This plate is the floor of a bench machine of about 82 kg (300 a year) and ties its two side frames, whose inner faces stand at x ±187.4 and hold it by M5 screws at y 60, 122, 260 and 360. Measured from the cabinet's front, a front panel's back lies at y 19 with an opening 340 wide, and a rear panel at y 418; M10 levelling feet screw in at (±153, 25) and (±105, 392), and M5 screws hold lifting bearers at x ±30 and ±140, y 75, and at x ±78.2, y 280 and 390. On top stand a 120 mm intake fan at (120, 162) with M4 on 105 square, a pump at (-125, 105) on 62 x 80, a valve block at (-105, 186) and (-85, 266), upright panels at x 0 and ±160, y 281, and x ±82, y 403, all on M4, and two M4 earth screws at (-140, 385) and (-156, 390).

The front feet settle the outline. With a straight front edge at y 19, an M10 hole at y 25 would keep 1 mm of metal. So a tongue 326 wide runs forward to y 9, into the front panel's opening, with 6.5 mm radii where it meets the full width.

I mill it from 12.7 mm 6061 plate. That thickness gives the feet 12.7 mm of M10 thread, and leaves 3.8 mm of metal on either side of the M5 threads in the edges. These are 14 deep. The one at y 122 comes near the fan's 114 mm bore, but there the circle has already curved away, and about 6.5 mm remains.

All fixings on top are threads right through the plate, so no nuts are needed underneath. The surface stays bare, because the earth screws need contact with metal.

CAD program (CadQuery, mm):

```python
"""Base plate."""

import cadquery as cq

SIDES = (-1, 1)


def pair(x, *rows):
    """Places at -x and +x in each row."""
    return [(s * x, v) for v in rows for s in SIDES]


def four(a, b, at=(0, 0)):
    """The corners of a rectangle a x b."""
    return [(at[0] + s * a / 2, at[1] + t * b / 2) for t in SIDES for s in SIDES]


PITCH = {3: 0.5, 4: 0.7, 5: 0.8, 6: 1, 8: 1.25, 10: 1.5}
WIDTH = 404
DEPTH = 420
SKIN = 1.9
SIDE_T = 12.7
OUTER = WIDTH / 2 - SKIN
INNER = OUTER - SIDE_T
REAR = DEPTH - SKIN
FRONT_T = 19.05
BASE_T = 12.7
TONGUE_X = 163
TONGUE_Y = 9
BASE_SCREWS_Y = (60, 122, 260, 360)
FEET = [*pair(153, 25), *pair(105, 392)]
BEARER_W = 25.4
BEARER_HOLES = pair(55, 0)
INTAKE_FILTER_W = 140
FILTER_PLAY = 0.5
FILTER_LIP = 5
FRONT_BEARERS, REAR_BEARERS = pair(85, 75), pair((INTAKE_FILTER_W + BEARER_W) / 2 + FILTER_PLAY - FILTER_LIP, 335)
BEARER_SCREWS = [(x + u, y) for x, y in FRONT_BEARERS for u, _ in BEARER_HOLES] + [(x, y + u) for x, y in REAR_BEARERS for u, _ in BEARER_HOLES]
BUILD_Y = 162
INTAKE, INTAKE_HOLES = (120, BUILD_Y), 105
PUMP = (-125, 105)
PUMP_HOLES = four(62, 80)
MANIFOLD = (-95, 226)
MANIFOLD_SCREWS = [(-10, -40), (10, 40)]
PANEL_Y = 298
PANEL_SCREWS = [(x, PANEL_Y - 17) for x in (-160, 0, 160)]
SOCKETS_SCREWS = pair(82, REAR - 15)
BASE_EARTHS = [(-140, 385), (-156, 390)]


def tap(plane, points, d, depth):
    """A blind thread; the drill goes three pitches deeper."""
    places = cq.Workplane(plane).pushPoints(points)
    thread = places.circle(d / 2).extrude(depth)
    drill = cq.Workplane(plane).pushPoints(points).circle((d - PITCH[d]) / 2).extrude(depth + 3 * PITCH[d])
    return thread.union(drill)


def about(centre, places):
    return [(centre[0] + u, centre[1] + v) for u, v in places]


def both_halves(half):
    return [*half, *[(-x, z) for x, z in reversed(half)]]


# the tongue runs into the front panel's opening, and leaves metal in front of the front feet's threads
base = (
    cq.Workplane("XY")
    .polyline(both_halves([(TONGUE_X, TONGUE_Y), (TONGUE_X, FRONT_T), (INNER, FRONT_T), (INNER, REAR)]))
    .close()
    .extrude(-BASE_T)
    .edges("|Z")
    .filter(lambda e: abs(e.Center().x) < INNER - 1 and e.Center().y > TONGUE_Y + 1)
    .fillet(6.5)
)

for s in SIDES:
    side = cq.Plane(origin=(s * INNER, 0, -BASE_T / 2), xDir=(0, 1, 0), normal=(-s, 0, 0))
    base = base.cut(tap(side, [(y, 0) for y in BASE_SCREWS_Y], 5, 14))

fixings = [*four(INTAKE_HOLES, INTAKE_HOLES, INTAKE), *about(PUMP, PUMP_HOLES), *about(MANIFOLD, MANIFOLD_SCREWS)]
base = (
    base.pushPoints(FEET).hole(10)
    .pushPoints(BEARER_SCREWS).hole(5)
    .pushPoints([INTAKE]).hole(114)
    .pushPoints([*fixings, *PANEL_SCREWS, *SOCKETS_SCREWS, *BASE_EARTHS]).hole(4)
)

result = base
```
